A vacuum dock draws dirt through a long channel under its ramp. A screwed cover closes the channel from below and comes off to clear clogs. This part makes that joint airtight.

- Channel: 44 × 288.3 mm inside, corners of 8 mm radius.
- The channel's wall ends in a flat foot 0.8 mm thick, 2 mm above the cover once the screws are tight.
- The cover is flat and reaches 3.6 mm beyond the channel's inside all round. Outside the wall there is free room to 3.8 mm beyond, 3.2 mm high.
- Pressure inside: up to 20 kPa below the room's when the way is blocked.
- It must stay on the cover when that is removed, and seal again afterwards.
- Dry dust and hair, 5 to 35 °C.
- 300,000 a year.

The joint is flat and its gap is fixed at 2 mm, so a flat frame of closed-cell foam is enough, die-cut from 3 mm sheet. Open-cell foam, pressed this little, would let air through. The wall presses it to 2 mm, by a third of its thickness, which takes up warp along nearly 290 mm.

The wall's foot is only 0.8 mm thick and may land a little off. The frame is therefore 4.2 mm wide: it starts 0.8 mm inside the channel's edge and ends 3.4 mm outside it, just within the cover's 3.6 mm. More width inside would stand in the dirt's way. The outside measures 50.8 × 295.1 mm, and the corners follow the channel's.

At 20 kPa the room's air pushes a long side inward with 0.02 × 2 × 287 = 11 N. Glue on the cover holds it over some 1,200 mm², about 0.01 MPa, and also keeps the frame on the cover during cleaning.

The model, in CadQuery:

```python
"""Duct seal."""

import math
import cadquery as cq

PORT_X = 62
PORT_Y = -52
PORT = (40, 18)
TILT, DOCKED = 6, (8.4, 23.4)  # the robot's slope, and y and z of the point between its tyres
PIPE_D = 40
PIPE_Y = 214
CHANNEL = 44

DOCK_PORT_Y = DOCKED[0] + PORT_Y * math.cos(math.radians(TILT))


def channel(grow=0):
    y0, y1 = DOCK_PORT_Y - PORT[1] / 2 - 2, PIPE_Y + PIPE_D / 2
    return (
        cq.Workplane("XY", origin=(PORT_X, (y0 + y1) / 2, 0))
        .rect(CHANNEL + 2 * grow, y1 - y0 + 2 * grow)
        .extrude(3)
        .edges("|Z")
        .fillet(8 + grow)
    )


result = channel(3.4).cut(channel(-0.8))
```
